- Two of these, side by side, anchor the rear eye of an electric actuator that lifts a mower's deck.
- Datum: the pin's axis, 35 mm above the flat top of a 4 mm steel rail. The actuator lies along the rail.
- Pin: a shoulder screw, 8 mm in diameter with a 20 mm shoulder. Its nut must seat on the shoulder and leave the pair unclamped.
- The pair stands 11.5 mm apart, with the 10.5 mm wide eye between.
- The actuator's gear case begins 20 mm in front of the axis at pin height.
- Load: 1,500 N along the rail at stall, shared by the pair, while the actuator tilts by a few degrees.
- Rain and clippings.
- 2,400 a year.

Each lug takes 750 N at 35 mm above its foot, which is 26 N m. I cut it from 4 mm S235 by laser and weld it upright on the rail, with its width along the pull. A 36 mm foot has a modulus of 4 × 36² / 6 = 864 mm³, so the stress is 30 MPa.

The thickness follows from the pin. Two 4 mm lugs and the 11.5 mm gap make 19.5 mm, so the nut seats on the 20 mm shoulder with 0.5 mm to spare and the eye can tilt freely.

The sides taper to about 13 mm either side of the axis at pin height, clear of the gear case at 20 mm. The top ends 12 mm above the axis with 10 mm corner radii. The hole is 8.3 mm, which leaves room for the coating round the 8 mm shoulder. Pressure on the hole is 750 / (8 × 4) = 23 MPa.

The model, in CadQuery:

```python
"""Actuator lug."""

import cadquery as cq

PLATE = 4
RAIL_Z = 325
ACTUATOR_Z = 360

drop = ACTUATOR_Z - RAIL_Z
lug = (
    cq.Workplane("XY")
    .polyline([(-18, -drop), (18, -drop), (11, 12), (-11, 12)])
    .close()
    .extrude(PLATE)
    .edges("|Z")
    .edges(">Y")
    .fillet(10)
    .faces(">Z")
    .workplane(origin=(0, 0, 0))
    .hole(8.3)
)

result = lug
```
